- Hangs a lifting link from the underside of a robot's 15 mm steel lift plate.
- Interface: a 20 mm pin, fixed in this part, with its axis 22 mm below the plate and parallel to it.
- The link runs on the pin's free end; its middle is 9.6 mm out from the lug's face.
- Load: 8 kN up through the pin, or 3 kN down, as the payload's centre moves and the robot brakes.
- The four pins must line up in pairs once everything is joined to the plate.
- At one corner a gearbox stands 26 mm inboard of the lug's link-side face; the pin's head, 3 mm high, must fit before it.
- Yearly need: 2,400.

Because the link sits beside the lug, the load bends it sideways. I make the lug 20 mm thick and 44 mm wide. The moment is then 8,000 × (10 + 9.6) = 157 N m, and the stress where it joins the plate, with the direct load, 157,000/(44 × 20²/6) + 8,000/(44 × 20) = 63 MPa.

The same 20 mm gives the pressed pin a long seat, 19 mm between the lead-ins, and leaves 3 mm between the pin's head and the gearbox. The load alone presses on the seat with 8,000/(20 × 19) = 21 MPa, and the moment adds 6 × 157,000/(20 × 19²) = 130 MPa at the link-side end. That makes about 150 MPa, which the steel bears, as it yields at 345 MPa in this thickness.

The outline is a half round of 22 mm radius about the pin, carried straight up to the plate, which leaves 12 mm of steel round the hole. It is laser-cut from S355, which welds well to the plate. The hole is reamed only after welding, so that the pins line up, and both its edges have a 0.5 mm lead-in for pressing.

The part in OpenSCAD (millimetres):

```openscad
// Lift lug. Drawn about its pin, which lies along z; the plate's underside is at y = 22.

$fn = 96;

eps = 0.01;
LEAD = 0.5;

LEVER_T = 20;
LEVER_EYE = 22;
PIN_D = 20;
LUG_DROP = 22;


// A through hole along z with a lead-in at each end.
module hole(d, t) {
    rotate_extrude()
        polygon([
            [0, -eps],
            [d / 2 + LEAD + eps, -eps],
            [d / 2, LEAD],
            [d / 2, t - LEAD],
            [d / 2 + LEAD + eps, t + eps],
            [0, t + eps]
        ]);
}


module lug() {
    difference() {
        linear_extrude(height = LEVER_T)
            union() {
                circle(r = LEVER_EYE);
                translate([-LEVER_EYE, 0])
                    square([2 * LEVER_EYE, LUG_DROP]);
            }
        hole(PIN_D, LEVER_T);
    }
}

lug();
```
